A fitter reaches a toothed belt inside a robot's elbow through an opening in the side of the housing, to lead the belt on and to tension it. Design what closes that opening.

From the centre of the opening:
- it is 60 mm wide and 72 mm high, with 8 mm corner radii;
- four M4 threads lie at (±35, ±41);
- the machined pad round it measures about 86 × 98 mm;
- a nitrile gasket, 1 mm thick when free, goes under the closure and should be squeezed to 0.8 mm.

There is no pressure and no load beyond the gasket and an occasional knock. Dust and stray coolant must stay out. The elbow moves, so low mass is welcome. It will be opened now and then with a hand key. We need 300 a year, painted like the arm.

Nothing here asks for depth, so the hatch is a flat plate. It is laser-cut from 2 mm 5052 aluminium and painted. There is no bend and no machining, and the sheet takes paint well.

It measures 84 × 96 mm with 5 mm corners, just inside the machined pad. That leaves a 12 mm border round the opening for gasket and screws. The mass is 8.4 × 9.6 × 0.2 × 2.7 ≈ 44 g.

Four 4.5 mm holes at (±35, ±41) match the threads; their centres are 7 mm from the edges, so the button heads, 7.6 mm across, stay on the plate. With a screw in each corner only, the longest stretch of gasket between two screws would be 82 mm, and 2 mm of sheet is too limp to press that evenly. Squeezing solid nitrile by a fifth takes about 1 MPa, or 12 N on each millimetre of the 12 mm border. Half the plate's width, 42 mm, has a second moment of 42 × 2³ / 12 = 28 mm⁴; even held stiffly at the screws it would bow by 12 × 82⁴ / (384 × 70 000 × 28) ≈ 0.7 mm, against a squeeze of 0.2 mm. That would leave the gasket almost loose midway, where coolant could creep in. So four more 4.5 mm holes, as far from the edges, take a screw midway along each side, at (±35, 0) and (0, ±41). The housing's designer is asked for four more M4 threads at these places, and the gasket's designer for four more 4.5 mm holes. That halves the longest stretch to 41 mm and cuts the bow to a sixteenth, about 0.05 mm. A splash test will show whether it then keeps coolant out. Low heads leave little to catch on as the elbow swings.

The part in build123d (millimetres):

```python
"""Belt hatch."""

import math
from dataclasses import dataclass
from build123d import *

CUT = Mode.SUBTRACT


def corners(a, b, centre=(0, 0)):
    return [(centre[0] + i * a, centre[1] + j * b) for i, j in ((1, 1), (-1, 1), (-1, -1), (1, -1))]


def point(axis, level, spot=(0, 0)):
    """A spot is (y, z) across X, (x, z) across Y and (x, y) across Z; its level is measured along that axis."""
    return Vector({"X": (level, *spot), "Y": (spot[0], level, spot[1]), "Z": (*spot, level)}[axis[-1]])


def frame(origin, z, x):
    return Location(Plane(origin, x_dir=x, z_dir=z))


def where(place, spot):
    return (place * Pos(spot)).position


def heading(place, way):
    return where(place, way) - place.position


J2_AT = (-185, 520)  # shoulder axis: x, z
UPPER_ARM = 618
LEAN = 31
FLOOR = Rot(0, 0, 90)
PIVOT = FLOOR * Pos(point("Y", 0, J2_AT))
ARM = PIVOT * Rot(0, LEAN, 0)
ELBOW = Pos(where(ARM, (0, 0, UPPER_ARM))) * FLOOR
ALONG_Y = frame((0, 0, 0), (0, 1, 0), (1, 0, 0))
PITCH = {3: 0.5, 4: 0.7, 5: 0.8, 6: 1, 8: 1.25, 10: 1.5, 12: 1.75}  # ISO 261
CLEARANCE = {3: 3.4, 4: 4.5, 5: 5.5, 6: 6.6, 8: 9, 10: 11, 12: 13.5}  # ISO 273
COUNTERBORE = {3: 6, 4: 8, 5: 10, 8: 15}  # DIN 974
THIN = 2
RUBBER_BED = 0.8
HATCH_AT = (-67, 166)
HATCH_HALF = (42, 48)
HATCH_FACE = 78
HATCH = ELBOW * Pos(point("Y", HATCH_FACE, HATCH_AT)) * ALONG_Y


@dataclass
class Screws:
    """A pattern of screws. The threads start at a level of the frame's axis; its sign says on which side the heads are, a grip away."""

    name: str
    d: int
    length: float
    grip: float
    place: Location
    axis: str
    level: float
    spots: list
    kind: str = "ISO4762"

    @property
    def pitch(self):
        return 1 if self.kind in ("DIN908", "pipe") else PITCH[self.d]

    @property
    def thread(self):
        return math.ceil(self.length - self.grip + 1.5 * self.pitch)

    @property
    def drilled(self):
        return self.thread + 2 * self.pitch

    @property
    def counterbore(self):
        return COUNTERBORE[self.d]

    @property
    def out(self):
        return heading(self.place, point(self.axis, 1 if self.axis[0] == "+" else -1))

    @property
    def names(self):
        return [f"{self.name}-{k + 1}" for k in range(len(self.spots))]

    def mouths(self, piece=FLOOR):
        return [piece.inverse() * Location(Plane(where(self.place, point(self.axis, self.level, s)), z_dir=self.out)) for s in self.spots]


HATCH_SCREWS = Screws("Belt hatch screw", 4, 10, RUBBER_BED + THIN, HATCH, "+Z", 0, corners(35, 41) + [(35, 0), (0, 41), (-35, 0), (0, -41)], "ISO7380")  # those midway keep the sheet from bowing off the gasket
PLANES = {"X": Plane.YZ, "Y": Plane.XZ, "Z": Plane.XY}


def outline(points):
    """A polygon; a third number rounds that corner, or chamfers it if negative."""
    with BuildSketch() as sketch:
        Polygon(*[p[:2] for p in points], align=None)
        for x, y, size in (p for p in points if len(p) > 2 and p[2]):
            corner = sketch.vertices().sort_by_distance((x, y, 0))[0]
            if size > 0:
                fillet(corner, size)
            else:
                chamfer(corner, -size)
    return sketch.sketch


def pad(half, corner=0, centre=(0, 0)):
    return outline([(*p, corner) for p in corners(*half, centre)])


def laid(sketch, axis, level):
    return Pos(point(axis, level)) * PLANES[axis].location * sketch


def prism(sketch, axis, start, end, mode=Mode.ADD):
    extrude(laid(sketch, axis, start), amount=abs(end - start), dir=point(axis, math.copysign(1, end - start)), mode=mode)


def turned(section, axis="Z", centre=(0, 0), mode=Mode.ADD):
    """Revolves a section of (radius, level) about an axis."""
    origin, along = point(axis, 0, centre), point(axis, 1)
    radial = point(axis, 0, (0, -1) if axis == "X" else (1, 0))
    revolve(Plane(origin, x_dir=radial, z_dir=radial.cross(along)) * outline(section), Axis(origin, along), mode=mode)


def holes(section, places):
    with BuildPart() as tool:
        turned(section)
    add([place * tool.part for place in places], mode=CUT)


def cleared(screws, piece=FLOOR, counterbore=None):
    """Their clearance holes, with a counterbore (diameter, height) above the grip."""
    r = CLEARANCE[screws.d] / 2
    top = [(counterbore[0] / 2, screws.grip), (counterbore[0] / 2, screws.grip + counterbore[1]), (0, screws.grip + counterbore[1])] if counterbore else [(0, screws.grip)]
    holes([(0, 0), (r, 0), (r, screws.grip), *top], screws.mouths(piece))


half = HATCH_HALF
screws = HATCH_SCREWS

with BuildPart() as cover:
    prism(pad(half, 5), "Z", RUBBER_BED, RUBBER_BED + THIN)
    cleared(screws, screws.place)

result = cover.part
```
